This part conducts the rotor current of a ceiling fan's outer-rotor motor and joins its laminations to two covers and the blades. Heights are from the middle of the lamination ring, which is 153 mm outside, 130.6 mm inside and 10 mm thick, with 53 round slots of 4 mm at a radius of 67.7 mm. The stator inside is 130 mm across. Both covers have 170 mm bores and flat inner faces at +14.3 and -14.3 mm. The upper one comes off for service; the lower is pressed on, and its rim, ending at -2.25 mm, is rolled in by 0.5 mm. Twelve M5 screws enter from above at a radius of 80 mm: four at 45 degrees to the blades' axes, and eight at 20 degrees either side of them. Each of the eight may pull 400 N, when a blade is pressed down by 15 N near its tip. Speed stays below 429 rpm; 50,000 a year.

Bars, end rings and mounting rim can be one casting, so I die cast A380 round the laminations and then turn and tap it. A380 fills thin sections and holds threads, but it conducts worse than pure aluminium, which costs some speed.

The 53 bars fill the slots. The end rings are 4 mm thick and start at a radius of 65.5 mm, clear of the stator. The upper ring runs out to the rim.

The rim is turned to 169.94 mm above, so that the upper cover slides on, and to 170.08 mm below for the press fit. A groove between them takes the rolled edge.

Twelve bosses of 10 mm reach up to the upper cover's face and are tapped M5 over 12.8 mm, ample for 400 N in aluminium. Four tapered feet, 10 x 4 mm at the root, reach down to seat on the lower cover. Cast faces have draft, and the seats have stock for turning.

The part in FreeCAD (millimetres):

```python
"""Rotor cage."""

import math

import FreeCAD as App
import Part
from FreeCAD import Vector

COVER_T = 1.2
BAND_W = 4.5
COVER_TOP = 15.5
COVER_BOTTOM = -15.5
SEAT_D = 170
CRIMP, CRIMP_Z = 0.5, -BAND_W / 2 - 1.5  # the lower cover's rim is rolled into a groove
SCREW_R, FOOT_ANGLE = 80, 20
BLADES = 4
COVER_SCREW_ANGLES = [(i + 0.5) * 360 / BLADES for i in range(BLADES)]
IRON_SCREW_ANGLES = [i * 360 / BLADES + a for i in range(BLADES) for a in (-FOOT_ANGLE, FOOT_ANGLE)]
STATOR_D = 130
STACK = 10
AIR_GAP = 0.3
CORE_D, BARS, BAR_D, BRIDGE = 153, 53, 4, 0.4  # the bridge is the iron between a bar and the air gap
BAR_R = STATOR_D / 2 + AIR_GAP + BRIDGE + BAR_D / 2
RING_R, RING_TOP = 65.5, 9
SKIRT_R, SKIRT_END, ROTOR_STOCK, RIM_STOCK = 82.7, -11, 0.6, 1
BOSS_D, BOSS_END = 10, 1.5
ROTOR_TOP, ROTOR_BOTTOM = COVER_TOP - COVER_T, COVER_BOTTOM + COVER_T
ROTOR_SLIP_D, ROTOR_PRESS_D = SEAT_D - 0.06, SEAT_D + 0.08
ROTOR_LOWER = [(81, ROTOR_BOTTOM), (ROTOR_PRESS_D / 2, SKIRT_END + 1.5), (ROTOR_PRESS_D / 2, CRIMP_Z), (SEAT_D / 2 - CRIMP - 0.1, -2), (ROTOR_SLIP_D / 2, -1.2)]
ROTOR_UPPER = [(ROTOR_SLIP_D / 2, RING_TOP - 2), (84.3, RING_TOP + 1), (84.3, ROTOR_TOP - 1), (83.4, ROTOR_TOP)]


def polar(r, angle):
    return r * math.cos(math.radians(angle)), r * math.sin(math.radians(angle))


def turned(*profile):
    points = [Vector(r, 0, z) for r, z in profile]
    face = Part.Face(Part.makePolygon(points + points[:1]))
    return face.revolve(Vector(0, 0, 0), Vector(0, 0, 1), 360)


ROTOR_SCREWS = [polar(SCREW_R, a) for a in COVER_SCREW_ANGLES + IRON_SCREW_ANGLES]


def rotor_casting():
    """The cage as cast round the laminations; the die parts at the top of the stack."""
    parting, rim_r = STACK / 2, SEAT_D / 2 + RIM_STOCK
    upper = turned((RING_R, parting), (RING_R + 0.3, RING_TOP), (rim_r - 0.2, RING_TOP), (rim_r, parting), (rim_r - 0.35, SKIRT_END), (SKIRT_R + 0.6, SKIRT_END), (SKIRT_R, parting))
    lower = turned((RING_R, -parting), (RING_R + 0.3, -RING_TOP), (CORE_D / 2 - 0.3, -RING_TOP), (CORE_D / 2, -parting))
    boss = turned(
        (0, BOSS_END),
        (BOSS_D / 2 - 0.2, BOSS_END),
        (BOSS_D / 2, parting),
        (BOSS_D / 2 - 0.4, ROTOR_TOP + ROTOR_STOCK),
        (0, ROTOR_TOP + ROTOR_STOCK),
    )
    bosses = [boss.translated(Vector(x, y, 0)) for x, y in ROTOR_SCREWS]

    # feet that seat on the lower cover
    foot_r, foot_end = SCREW_R - 0.5, ROTOR_BOTTOM - ROTOR_STOCK
    draft = (parting - foot_end) * math.tan(math.radians(2))
    foot = Part.makeWedge(
        foot_r - 5 + draft, foot_end, -2 + draft, -2, foot_r - 5,
        foot_r + 5 - draft, parting, 2 - draft, 2, foot_r + 5,
    )  # the wedge narrows along Y, so it is stood up along Z
    foot.rotate(Vector(0, 0, 0), Vector(1, 0, 0), 90)
    feet = [foot.rotated(Vector(0, 0, 0), Vector(0, 0, 1), i * 360 / BLADES) for i in range(BLADES)]

    core = Part.makeCylinder(CORE_D / 2, STACK, Vector(0, 0, -STACK / 2))
    bars = [
        Part.makeCylinder(BAR_D / 2, STACK, Vector(*polar(BAR_R, i * 360 / BARS), -STACK / 2))
        for i in range(BARS)
    ]
    return upper.multiFuse([lower] + bosses + feet).cut(core).multiFuse(bars)


cage = rotor_casting().common(
    turned((0, ROTOR_BOTTOM), *ROTOR_LOWER, *ROTOR_UPPER, (0, ROTOR_TOP))
)
holes = [
    Part.makeCylinder(5 / 2, ROTOR_TOP - BOSS_END, Vector(x, y, BOSS_END))  # M5
    for x, y in ROTOR_SCREWS
]
cage = cage.cut(Part.makeCompound(holes)).removeSplitter()

result = cage
Part.show(result)
```
